At one end of a door belt runs a free pulley. This part carries its axle and is shifted to tension the belt. Datum: the pulley's axis in its working position, x outward and y up, in mm.

- The part lies on the flat back of a frame, over a round window of 18 centred on the datum, through which pulley and axle pass. Two M4 screws with 9 mm washers go through it at (-16, 5.26) and (4, -19.24).
- The axle is a shoulder screw with an M4 thread 8 long, which enters from the front. It must stay square and tight.
- The belt pulls inward with 30 N, 15.5 in front of the frame's back.
- To fit the belt, the pulley must move inward by 5. For tension and tolerance it needs 2 outward.
- The fitter sets the 30 N with a hooked spring balance.
- A shell's inner corner, radius 50, is centred at (-8, -35.7).
- Yearly need: 175.

The belt's pull is small but acts in front of the plate: 30 x 15.5 = 465 N mm. In 3 mm stainless steel that makes about 10 MPa across the section at the axle, so a flat laser-cut plate stays true.

The axle screws into an M4 thread in the plate until its shoulder bears on the plate's face, which holds it square. Its end stands 5 mm out behind, enough for a nut that locks it.

Both fixing holes are slots 4.5 mm wide with 7 mm between their end centres. They are set off by 1.5 mm, which gives exactly 5 mm of travel inward and 2 mm outward. Two parallel slots also keep the plate from turning as it slides.

A second M4 thread, on the outer side, serves the spring balance, with which the fitter pulls the plate outward before tightening the screws. A plain 4 mm hole doesn't take a hook here: its near edge lies 10.5 mm from the axis, outside the window's radius of 9 mm, so the frame closes it from the front and leaves only the plate's 3 mm of depth. An M4 screw 10 long, turned in from behind until it touches the frame and then back by half a turn, leaves 7 mm under its head for the hook, and comes out again once the plate is fixed. The model draws both threads at their full 4 mm; their holes are drilled 3.3 mm and tapped. The outer top corner is cut away and rounded to clear the shell.

The model, in FreeCAD:

```python
"""Idler bracket."""

import math
import FreeCAD as App
import Part
from FreeCAD import Vector

CLEAR_M4 = 4.5
RAIL_SCREW_V = 16.5
LOW_SCREW_V = -8
GUIDE_V = -9.5
GUIDE_H = 10
STRIKER_T = 2.5
STRIKER_V = GUIDE_V + GUIDE_H
ANGLE_V = STRIKER_V + STRIKER_T
CLAMP_CAP_T = 1.5
BELT_PITCH = 2
PULLEY_TEETH = 20
PITCH_R = PULLEY_TEETH * BELT_PITCH / (2 * math.pi)
BELT_BACK = 0.376
CLAMP_FOOT = PITCH_R + BELT_BACK + CLAMP_CAP_T
BELT_V = ANGLE_V + CLAMP_FOOT
BRACKET_T = 3
IDLER_SLACK, TENSION, HOOK_AT, HOOK_D = 5, 2, (11, -6), 4
IDLER_OUTLINE = [(-23, -2, 6), (-23, 11, 3), (2, 11, 8), (16, 0, 8), (16, -25, 4), (-4, -25, 4)]
IDLER_SCREWS = [(-16, RAIL_SCREW_V - BELT_V), (4, LOW_SCREW_V - BELT_V)]


def outline(corners, thickness):
    """A plate through corners (x, y, radius)."""
    points = [Vector(x, y, 0) for x, y, radius in corners]
    plate = Part.Face(Part.makePolygon(points + points[:1])).extrude(Vector(0, 0, thickness))
    for x, y, radius in corners:
        middle = Vector(x, y, thickness / 2)
        corner = [e for e in plate.Edges if e.CenterOfMass.distanceToPoint(middle) < 0.001]
        plate = plate.makeFillet(radius, corner)
    return plate


def slot(x, y, length, width, depth):
    """A slot along x, centred on (x, y), with length between its end centres."""
    a, r = length / 2, width / 2
    wire = Part.Wire([
        Part.LineSegment(Vector(x - a, y - r, 0), Vector(x + a, y - r, 0)).toShape(),
        Part.Arc(Vector(x + a, y - r, 0), Vector(x + a + r, y, 0), Vector(x + a, y + r, 0)).toShape(),
        Part.LineSegment(Vector(x + a, y + r, 0), Vector(x - a, y + r, 0)).toShape(),
        Part.Arc(Vector(x - a, y + r, 0), Vector(x - a - r, y, 0), Vector(x - a, y - r, 0)).toShape(),
    ])
    return Part.Face(wire).extrude(Vector(0, 0, depth))


bracket = outline(IDLER_OUTLINE, BRACKET_T)
bracket = bracket.cut(Part.makeCylinder(2, BRACKET_T))  # M4
for u, w in IDLER_SCREWS:
    bracket = bracket.cut(
        slot(u + (IDLER_SLACK - TENSION) / 2, w, IDLER_SLACK + TENSION, CLEAR_M4, BRACKET_T)
    )
# M4, for the screw that holds the hook
bracket = bracket.cut(Part.makeCylinder(HOOK_D / 2, BRACKET_T, Vector(*HOOK_AT, 0)))

result = bracket
Part.show(result)
```
